Valves and gauges at the back of a robot's carriage need a removable hood. Measured from a point on top of the carriage's plate, 150 mm from its rear edge and 166 mm from its -y edge, with x to the rear, it meets a front hood at x 150. That rim spans y -173 to 184 and reaches 366 mm high, with top corners rounded 118 and 42 mm. Three separate tabs, glued inside the removable hood's rim, lap 20 mm under the front hood and hold the seam in line.

A deck's rear wall has its outer face at x 307.5 and reaches down to -31, with M4 nuts at y -80 and 152, height 20. Five 22 mm gauges look out through it at height 17, from y -50 in steps of 44.5, and end at x 311.5. Four switches, 30 mm square, look out through the corner between (250, -173) and (310, -126), at heights -14 to 88. A cable chain enters from -y at x 160 to 232, heights 213 to 249. The air is warm and dusty, and 150 hoods a year don't carry a costly mould.

A shell about 357 mm wide and 405 mm high would need a large injection mould. I vacuum-form it from ABS on a simple tool, then trim and rout it. The wall is 2.5 mm.

It draws off toward the open seam, so its sides taper by 1.5 degrees. The last 60 mm slope in more steeply, which makes the slanted face for the switches. The back lies on the deck's rear wall and is held there by two M4 screws. The skirt goes down to -39, past the wall's lower edge.

Five 24 mm holes leave 1 mm round each gauge. One window serves all four switches. It ends at height 105, 2 mm above the top switch; if it ran up to 140, it would leave 37 mm open there and let dust in. The chain's opening is a notch from the seam, 88 mm deep, so the hood slides off backward without undoing the chain.

The part in CadQuery (millimetres):

```python
"""Rear hood."""

import math
import cadquery as cq

HOOD_SEAM, HOOD_BACK, HOOD_SKIRT = 150, 310, -39
HOOD_NEAR, HOOD_FAR, HOOD_TOP, HOOD_R_NEAR, HOOD_R_FAR = -173, 184, 366, 118, 42
HOOD_BEVEL = 250  # where the rear bevel begins
HOOD_BACK_FACE = (-126, 172, 340, 85, 38)  # near and far edge, top, both radii
COVER_WALL = 2.5
COVER_DRAFT = 1.5
COVER_EDGE = 9
GAUGE_Y, GAUGE_Z, GAUGE_D = [-50 + 44.5 * k for k in range(5)], 17, 22
SWITCH_Z = [-14 + 34 * k for k in range(4)]
CLEARANCE = {3: 3.4, 4: 4.5, 5: 5.5, 6: 6.6, 8: 9}


def pair(middle, pitch):
    return (middle - pitch / 2, middle + pitch / 2)


def window(x0, x1, y0, y1, z0, z1, radius):
    """A block between two values on each axis, with its edges along x rounded."""
    return (
        cq.Workplane("YZ", origin=(x0, (y0 + y1) / 2, (z0 + z1) / 2))
        .rect(y1 - y0, z1 - z0)
        .extrude(x1 - x0)
        .edges("|X")
        .fillet(radius)
    )


DRAFT = math.tan(math.radians(COVER_DRAFT))
HOOD_BACK_SCREWS = [(-80, 20), (152, 20)]  # M4
BEVEL_WAY = cq.Vector(HOOD_BACK - HOOD_BEVEL, HOOD_BACK_FACE[0] - HOOD_NEAR - DRAFT * (HOOD_BEVEL - HOOD_SEAM), 0).normalized()
BEVEL_MIDDLE = cq.Vector(HOOD_BACK, HOOD_BACK_FACE[0], 0) - BEVEL_WAY * 36
CHAIN_NOTCH = (-188, -149, 204, 278, 10.5)
CHAIN_NOTCH_DEEP = 88
SWITCH_WINDOW = (*pair(BEVEL_MIDDLE.y + 1, 23), SWITCH_Z[0] - 17, SWITCH_Z[-1] + 17, 6.5)  # 2 past the outer switches, to keep dust out


def hood_section(x, near, far, top, r_near, r_far, inset):
    bottom = HOOD_SKIRT - 15
    near, far, top = near + inset, far - inset, top - inset
    r_near, r_far = r_near - inset, r_far - inset
    k = 1 - math.sqrt(0.5)  # from a corner's tangent lines to the middle of its arc, per radius
    return (
        cq.Workplane("YZ", origin=(x, 0, 0))
        .moveTo(near, bottom)
        .lineTo(far, bottom)
        .lineTo(far, top - r_far)
        .threePointArc((far - k * r_far, top - k * r_far), (far - r_far, top))
        .lineTo(near + r_near, top)
        .threePointArc((near + k * r_near, top - k * r_near), (near, top - r_near))
        .close()
        .val()
    )


def hood_body(wall=0, past=0):
    """The outside of the hood, or its inside if wall is given; past is how far it runs beyond the seam, to cut the rim open."""
    full = (HOOD_NEAR, HOOD_FAR, HOOD_TOP, HOOD_R_NEAR, HOOD_R_FAR)
    face = HOOD_BACK_FACE
    bevel, end = HOOD_BEVEL - 0.3 * wall, HOOD_BACK - wall

    def drafted(x):
        return hood_section(x, *full, wall + DRAFT * (x - HOOD_SEAM))

    sections = [
        drafted(HOOD_SEAM - past),
        drafted(bevel),
        hood_section(end, face[0] - 0.2 * wall, *face[1:], 0.7 * wall),
    ]
    body = cq.Workplane(obj=cq.Solid.makeLoft(sections, True)).clean()
    for x, radius in ((bevel, 20), (end, COVER_EDGE - 2)):
        crease = body.edges().filter(lambda e: abs(e.Center().x - x) < 0.01 and e.Center().z > 0)
        body = crease.fillet(radius - wall)
    return body


below_skirt = cq.Workplane("XY").box(300, 400, HOOD_SKIRT + 100, centered=False).translate((100, -200, -100))
gauge_holes = (
    cq.Workplane("YZ", origin=(HOOD_BACK, 0, 0))
    .pushPoints([(y, GAUGE_Z) for y in GAUGE_Y])
    .circle((GAUGE_D + 2) / 2)
    .extrude(-COVER_WALL)
)
screw_holes = (
    cq.Workplane("YZ", origin=(HOOD_BACK, 0, 0))
    .pushPoints(HOOD_BACK_SCREWS)
    .circle(CLEARANCE[4] / 2)
    .extrude(-COVER_WALL)
)

hood = (
    hood_body()
    .cut(hood_body(COVER_WALL, 2))
    .cut(below_skirt)
    .cut(window(HOOD_SEAM, HOOD_SEAM + CHAIN_NOTCH_DEEP, *CHAIN_NOTCH))
    .cut(gauge_holes)
    .cut(screw_holes)
    .cut(window(HOOD_BEVEL + 5, HOOD_BACK, *SWITCH_WINDOW))
)

result = hood
```
